Between a gripper's piston and the block that drives its jaws, this part carries 563 N of push and is clamped at both ends by one M5 screw along its axis, with about 2.8 kN. From the floor of the piston's 10 mm counterbore, which is 2.5 mm deep, the block's underside lies 22.7 mm up and has a seat 7.1 mm wide and 3 mm deep, its mouth chamfered to 7.7 mm. The part slides 9 mm through a 10 x 14 x 3 U-cup at 7 bar, and enters that seal from the piston's side during assembly. An O-ring 5 x 1 lies round the screw in a countersink of the counterbore's floor and has to be pressed shut. Annual quantity: 1,000.

The U-cup needs a smooth, hard surface of 10 mm, so the rod is C45, turned and drilled from bar, ground to 9.92 mm and hard chromed up to size.

A 5.3 mm hole lets the clamping screw pass right through, so neither end needs a thread of its own. The lower end is flat and presses the O-ring into its countersink, which stops air from leaking along the screw.

At the top, a 7 mm spigot stands 2 mm into the 3 mm seat. It cannot touch the bottom, so the shoulder takes the clamping force and the push: 3.36 kN on about 15 mm² is 224 MPa, which this steel carries. The spigot's play lets the piston settle in its bore.

The last 2 mm below the shoulder taper at 15°. This nose opens the seal's lips gently as the rod is pushed in.

The model, in build123d:

```python
"""Rod."""

from math import radians, tan
from build123d import *

EDGE = 0.3  # broken outer edges
M5_CLOSE = 5.3
ROD_D, ROD_L = 9.92, 22.7  # before chrome
NOSE_L, NOSE_ANGLE = 2, 15  # the rod's lead-in to the U-cup
SPIGOT_D, SPIGOT_L = 7, 2  # its play lets the piston settle in the bore
NOSE = NOSE_L * tan(radians(NOSE_ANGLE))
ROD = [
    (SPIGOT_D / 2 - EDGE, ROD_L + SPIGOT_L), (SPIGOT_D / 2, ROD_L + SPIGOT_L - EDGE), (SPIGOT_D / 2, ROD_L),
    (ROD_D / 2 - NOSE, ROD_L), (ROD_D / 2, ROD_L - NOSE_L), (ROD_D / 2, EDGE), (ROD_D / 2 - EDGE, 0),
]

# Hollow, with a spigot for the driver and a flat end that crushes the screw's seal
with BuildPart() as rod:
    with BuildSketch(Plane.XZ):
        Polygon((0, 0), *ROD[::-1], (0, ROD_L + SPIGOT_L), align=None)
    revolve(axis=Axis.Z)
    Hole(M5_CLOSE / 2)

result = rod.part
```
